- Job: two of these guide and hold the sliding end stop of a palletizing robot's swing axis. The stop is a steel plate, 24.4 mm thick, with curved slots 40.5 mm wide; it slides 10° either way, then its slot ends strike the pins.
- Below: a cast-iron boss, 84 mm across and 60 mm deep. Its top face is the datum, and the plate slides on it.
- Above: a washer 56 mm across, for an M16 screw, keeps the plate from lifting. The plate must never be clamped.
- Load: up to 91 kN sideways in a crash, about 12 mm above the datum. The pin must come through unbent, as another part is meant to give first.
- Wet hall, some grease.
- 600 a year.

The pin is a short cantilever that must outlast a crash, so I turn it from quenched and tempered 42CrMo4. The head is 40 mm across, which leaves 0.5 mm of play in the slot. It stands 25 mm high, 0.6 mm more than the plate's thickness, so the washer seats on the pin and the plate stays free.

Below the datum a 36 mm shank, ground 0.04 mm oversize, is pressed into the full 60 mm of the boss. The step to 40 mm gives the press a shoulder to stop at.

The M16 hole for the washer's screw reaches just below the datum, so the weakest section is 36 mm with a 14 mm hole. With 0.8 mm allowed for a chamfer at the boss's mouth, it sees 91 kN × 13.1 mm / 4,475 mm³ = 270 MPa. That is well under this steel's yield. The finished pin is blackened against rust.

CAD program (CadQuery, mm):

```python
"""Drag stop pin."""

import cadquery as cq

PITCH = {3: 0.5, 4: 0.7, 5: 0.8, 6: 1, 8: 1.25, 10: 1.5, 12: 1.75, 16: 2, 20: 2.5, 24: 3}
LEAD_IN = 0.8  # chamfer at seats and shaft ends

DRAG_STOP = (76, 24.4)
DRAG_PIN_D = 40
DRAG_SHANK = (36, 60)
DRAG_HEADROOM = 0.6


def tapped(m, depth):
    """A tapped hole down from the origin: a tap drill goes three pitches beyond the thread."""
    d, deep = m - PITCH[m], depth + 3 * PITCH[m]
    return (
        cq.Workplane("XZ")
        .polyline([
            (0, 1),
            (m / 2, 1),
            (m / 2, -depth),
            (d / 2, -depth),
            (d / 2, -deep),
            (0, -deep - 0.3 * d),
        ])
        .close()
        .revolve(360, (0, 0, 0), (0, 1, 0))
    )


DRAG_PIN_TOP = DRAG_STOP[1] + DRAG_HEADROOM

shank = (
    cq.Workplane("XY")
    .circle((DRAG_SHANK[0] + 0.04) / 2)
    .extrude(-DRAG_SHANK[1])
    .faces("<Z")
    .edges()
    .chamfer(LEAD_IN)
)
head = (
    cq.Workplane("XY")
    .circle(DRAG_PIN_D / 2)
    .extrude(DRAG_PIN_TOP)
    .edges("%CIRCLE")
    .chamfer(LEAD_IN)
)

result = head.union(shank).cut(tapped(16, 24).translate((0, 0, DRAG_PIN_TOP)))
```
